- This is the left wall of a tissue grinder's steel case. It carries one of the two lifting grips and ties the case to the base.
- Measure from the base plate's top, the case's rear face and the wall's outer face.
- The front-and-roof sheet, 1.5 mm thick, wraps the wall's edge. Its outer line runs from 255 mm forward at the base, through 280 mm at 78 mm height, to 254 mm at 326 mm height. Its upper corner has a 25 mm radius.
- M5 screws come up through the base 11 mm in, at 30 and 225 mm forward.
- The 1.5 mm rear panel ends flush with the rear face. Its M4 screws sit 11 mm in, at 30, 163 and 296 mm height.
- The grip's pocket is 89 × 44 mm, centred 128 mm forward and 240.5 mm up. Four 2.9 mm screws at 268 mm height hold it, ±12 and ±36 mm from its middle.
- A stiffening angle of 1.5 mm steel, 244 mm long, is spot welded to the wall's inner face behind the grip. It is centred 128 mm forward and covers 263.4 to 283 mm height, so the grip's screws pass through it too.
- An M4 earth stud stands on the base side, 11 mm in, 70 mm forward.
- Lifting load: 38.5 kg on two grips, 189 N each. 300 a year.

The wall has to pass 189 N from a grip down to the base and give the rear panel something to screw to. Laser-cut 1.5 mm DC01 with two folds does both. It is welded inside the edge of the front-and-roof sheet and powder coated with it.

- **Bottom flange, 20 mm.** It takes two M5 clinch nuts and the earth stud. Each screw carries about 95 N, 11 mm from the wall's face. If 40 mm of flange shares that, it sees 6 × 95 × 11 / (40 × 1.5²) = 70 MPa, which mild steel bears.
- **Rear flange, 20 mm.** It is set 1.5 mm in, so the panel ends flush. Three M4 clinch nuts hold the panel.
- **Corner.** The two flanges stop short of each other, so neither fold blocks the other.
- **Nut holes.** At 11 mm in, they are clear of the bends.
- **Grip opening, 89.8 × 44.8 mm.** This leaves 0.4 mm round the pocket.

CAD program (CadQuery, mm):

```python
"""Left side. hand: -1 left, 1 right.

The origin is level with the base plate's top, 140 mm forward of the case's rear face
and 200 mm in from the wall's outer face. x points right, y to the rear, z up.
"""

from math import cos, radians, tan
import cadquery as cq

T = 1.5
WIDTH, TOE, REAR, HEIGHT = 400, -115, 140, 326
KNEE, LEAN, BROW_R = (-140, 78), 6, 25
FLANGE, FLANGE_X = 20, 189
BASE_SCREWS = [(s * FLANGE_X, y) for s in (-1, 1) for y in (-85, 110)]
REAR_SCREWS = [(s * FLANGE_X, z) for s in (-1, 1) for z in (30, 163, 296)]
GRIP_AT = (12, 245)
POCKET, POCKET_Y = (84, 39, 20), -4.5  # finger room: width, height, depth
GRIP_SCREWS = [(x, 23) for x in (-36, -12, 12, 36)]
SIDE_STUD = (-FLANGE_X, 70)
X, Y, Z = cq.Vector(1, 0, 0), cq.Vector(0, 1, 0), cq.Vector(0, 0, 1)


def slope(z, raised=0):
    """The point (y, z) on the sloping front, or on a face raised off it."""
    return KNEE[0] + (z - KNEE[1]) * tan(radians(LEAN)) - raised / cos(radians(LEAN)), z


HOUSING_LINE = [(TOE, 0), KNEE, slope(HEIGHT), (REAR, HEIGHT)]


def inset(line, t=T):
    """A line of corners, moved t to its right."""
    points = [cq.Vector(*c) for c in line]
    ways = [(b - a).normalized() for a, b in zip(points, points[1:])]
    moved = []
    for p, a, b in zip(points, ways[:1] + ways, ways + ways[-1:]):
        q = p + (a + b).cross(Z) * (t / (1 + a.dot(b)))
        moved.append((q.x, q.y))
    return moved


def flange(at, out, turn, length, height, t=T):
    """A square flange, inner radius t. Its bend starts at a point of the outer face."""
    return (
        cq.Workplane(cq.Plane(at, out, turn.cross(out)))
        .moveTo(-1, 0)
        .lineTo(0, 0)
        .tangentArcPoint((2 * t, -2 * t), relative=False)
        .lineTo(2 * t, -height)
        .lineTo(t, -height)
        .lineTo(t, -2 * t)
        .tangentArcPoint((0, -t), relative=False)
        .lineTo(-1, -t)
        .close()
        .extrude(length / 2, both=True)
    )


def holes(places, d, plane="XY", origin=(0, 0, 0), depth=400):
    """Pins that cut holes to both sides of the plane."""
    return (
        cq.Workplane(plane, origin=origin)
        .pushPoints(places)
        .circle(d / 2)
        .extrude(depth, both=True)
    )


hand = -1

outer, edge = WIDTH / 2, REAR - 3 * T
line = inset(HOUSING_LINE)
knee, brow = line[1:3]
panel = (
    cq.Workplane("YZ", origin=(hand * outer, 0, 0))
    .polyline([*line, (REAR, 0)])
    .close()
    .extrude(-hand * T)
    .edges("|X")
    .edges(cq.selectors.NearestToPointSelector((hand * outer, *knee)))
    .fillet(2 * T - T)
    .edges("|X")
    .edges(cq.selectors.NearestToPointSelector((hand * outer, *brow)))
    .fillet(BROW_R - T)
    .intersect(
        cq.Workplane("XY")
        .box(2 * WIDTH, 2 * WIDTH, 2 * HEIGHT)
        .translate((0, edge - WIDTH, 2 * T + HEIGHT))
    )
)

grip = (0, *GRIP_AT)
window = (
    cq.Workplane("YZ", origin=grip)
    .center(0, POCKET_Y)
    .rect(POCKET[0] + 5.8, POCKET[1] + 5.8)
    .extrude(400, both=True)
    .edges("|X")
    .fillet(4.5)
)

result = (
    panel
    .union(flange((hand * outer, 11, 2 * T), -Z, X * -hand, 244, FLANGE))
    .union(flange((hand * outer, edge, HEIGHT / 2), Y, X * -hand, HEIGHT - 10, FLANGE))
    .cut(holes(BASE_SCREWS, 6.4, depth=5))  # clinch nuts M5
    .cut(holes([SIDE_STUD], 4, depth=5))
    .cut(holes(REAR_SCREWS, 5.4, "XZ"))  # clinch nuts M4
    .cut(window)
    .cut(holes(GRIP_SCREWS, 3.2, "YZ", grip))
)
```
